- The top of a toy robot's forearm: it joins the forearm's long axle to a pin in the upper arm.
- Datum: the pin's axis, at the middle of the piece. The forearm runs along +z, in mm.
- Pin: along x, 4.78 across, reaching from the joint, 4.0 to one side of the datum, to 3.9 on the other side. Collar 6.0 x 0.8, at the joint; beads open in the last 0.8.
- The upper arm lies alongside, its flat face 4.1 from the datum on the joint's side.
- Axle: cross-shaped, 4.75 across, ribs 1.8. It starts at z = 4.1 and runs on down the forearm; its last 0.6 is rounded.
- The next piece on the axle is well clear, beyond z = 20.
- Children should be able to press a plate on its front and back (sockets 4.8 wide, for studs 1.7 high).
- Lifting the toy by its hand pulls 2 N along the axle, or pushes 4.5 N across the pin.
- 200,000 a year.

Pin and axle cross at right angles, so I split the job between a block and a shank. The block is 7.8 mm square and 7.8 mm long, enough for the pin's beads to open in a 0.8 mm counterbore. A 4.88 mm stud stands on its front and on its back, for the plates.

The shank is 6.6 mm across and ends at z = 11.9. Its blind cross bore begins at z = 4 and takes 7.8 mm of axle. The axle's end is rounded, so the gripping land is 1.6 mm long there and reaches past the rounding. It pinches by 0.025 mm, and two slits just beyond it let the wall spring a little. I expect several newtons of grip against the 2 N pull, to be tested.

A flange with four round notches rings the shank's end.

It is ABS, moulded along the pin's axis, with one slide for the bore and the notched flange.

The model, in build123d:

```python
"""End connector. Pin hole along x at the origin, a stud in front and behind, the shank along z."""

import math
from functools import cache
from build123d import *

M = 8.0  # module: pitch of studs and holes
PLAY = 0.1  # each side of a piece stands back from the grid
GRIP = 0.08  # interference of studs, and of what the factory presses in
DRAFT = 0.6
WALL = 1.5
SOCKET = M - 2 * PLAY - 2 * WALL  # 4.8: the room for a stud
STUD_D, STUD_H, STUD_EDGE, STUD_BORE = SOCKET + GRIP, 1.7, 0.3, 3.0
HOLE_D = 4.9
RECESS_D, RECESS_H = 6.2, 0.8  # its counterbore
AXLE_D, AXLE_RIB, AXLE_END = 4.75, 1.8, 0.6
CROSS_GRIP, CROSS_LAND = 0.025, 0.5  # a cross bore pinches the ribs' tips on one short land, and slides with 7 to 25 N; the kit's tools hold 0.01
CROSS_D, CROSS_RIB, LEAD_IN = AXLE_D - CROSS_GRIP, AXLE_RIB + 0.02, 0.3
THICK = 7.8
FLANGE_D, FLANGE_H = 7.4, 1.1
WAIST_D = 6.6  # leaves a wall that fills over the ribs of the cross bore
SLIT_W, SLIT_L = 1.0, 4.8  # spring slits in the shank's wall
SHANK = 1.5 * M  # from the pin's axis to the shank's end, before PLAY is taken off
UP = (Align.CENTER, Align.CENTER, Align.MIN)
CUT = Mode.SUBTRACT
SIDES = (-1, 1)


def outline(points):
    with BuildSketch() as sketch:
        with BuildLine():
            Polyline(*points, close=True)
        make_face()
    return sketch.sketch


def turned(points):
    """The solid of revolution of an (r, z) profile."""
    with BuildPart() as solid:
        with BuildSketch(Plane.XZ):
            add(outline(points))
        revolve(axis=Axis.Z)
    return solid.part


@cache
def stud(hollow=False):
    r, inner = STUD_D / 2, STUD_BORE / 2 * hollow
    return turned([(inner, 0), (r, 0), (r, STUD_H - STUD_EDGE), (r - STUD_EDGE * 0.6, STUD_H), (inner, STUD_H)])


@cache
def pin_hole(length):
    """Cutter for a hole with a counterbore at each end, centred on the origin."""
    r, big, end, step = HOLE_D / 2, RECESS_D / 2, length / 2 + PLAY, length / 2 - RECESS_H
    return turned([(0, -end), (big, -end), (big - 0.04, -step), (r, -step), (r, step), (big - 0.04, step), (big, end), (0, end)])


@cache
def cross_socket(depth, land=AXLE_END + 2 * CROSS_LAND, d=CROSS_D):
    """Cutter for a cross bore from its land at z = 0 to its mouth, which has a lead-in; in a blind bore the land reaches past the axle's round end."""
    r, flank, draft = d / 2, CROSS_RIB / 2, (depth - land) * math.tan(math.radians(DRAFT))
    side = [(flank, 0), (flank, land), (flank + draft, depth)]
    with BuildPart() as bore:
        with BuildSketch(Plane.XZ, Plane.YZ):
            add(outline(side + [(-x, z) for x, z in side[::-1]]))
        extrude(amount=M / 2, both=True)
        add(turned([(0, 0), (r, 0), (r, land), (r + draft, depth), (0, depth)]), mode=Mode.INTERSECT)
        with Locations(Location((0, 0, depth), (180, 0, 0))):
            Cone(1.3 + 2 * LEAD_IN, 1.0, 3 * LEAD_IN, align=UP)
    return bore.part


@cache
def notched_flange():
    with BuildSketch() as sketch:
        Circle(FLANGE_D / 2)
        with PolarLocations(M / math.sqrt(2), 4, 45):
            Circle(SOCKET / 2 + PLAY, mode=CUT)
    return sketch.sketch


def slit():
    """Cutter for the two spring slits beside a cross bore that runs along z."""
    with BuildPart() as cutter:
        with BuildSketch(Plane.YZ):
            SlotOverall(SLIT_L, SLIT_W, rotation=90)
        extrude(amount=M / 2, both=True)
    return cutter.part


half, end = THICK / 2, SHANK - PLAY
with BuildPart() as part:
    with BuildSketch(Plane.YZ):
        RectangleRounded(THICK, THICK, 1.5)
    extrude(amount=half, both=True, taper=2 * DRAFT)
    for s in SIDES:
        with Locations(Location((0, s * (half - PLAY), 0), (-90 * s, 0, 0))):
            add(stud())
    with Locations((0, 0, half - 0.5)):
        Cylinder(FLANGE_D / 2, FLANGE_H + 0.5, align=UP)
        Cylinder(WAIST_D / 2, end - half, align=UP)
    with BuildSketch(Plane.XY.offset(end)):
        add(notched_flange())
    extrude(amount=-FLANGE_H)
    with Locations((0, 0, M)):
        add(slit(), mode=CUT)
    with Locations((0, 0, M / 2)):
        add(cross_socket(end - M / 2), mode=CUT)
    with Locations(Rotation(0, 90, 0)):
        add(pin_hole(THICK), mode=CUT)

result = part.part
```
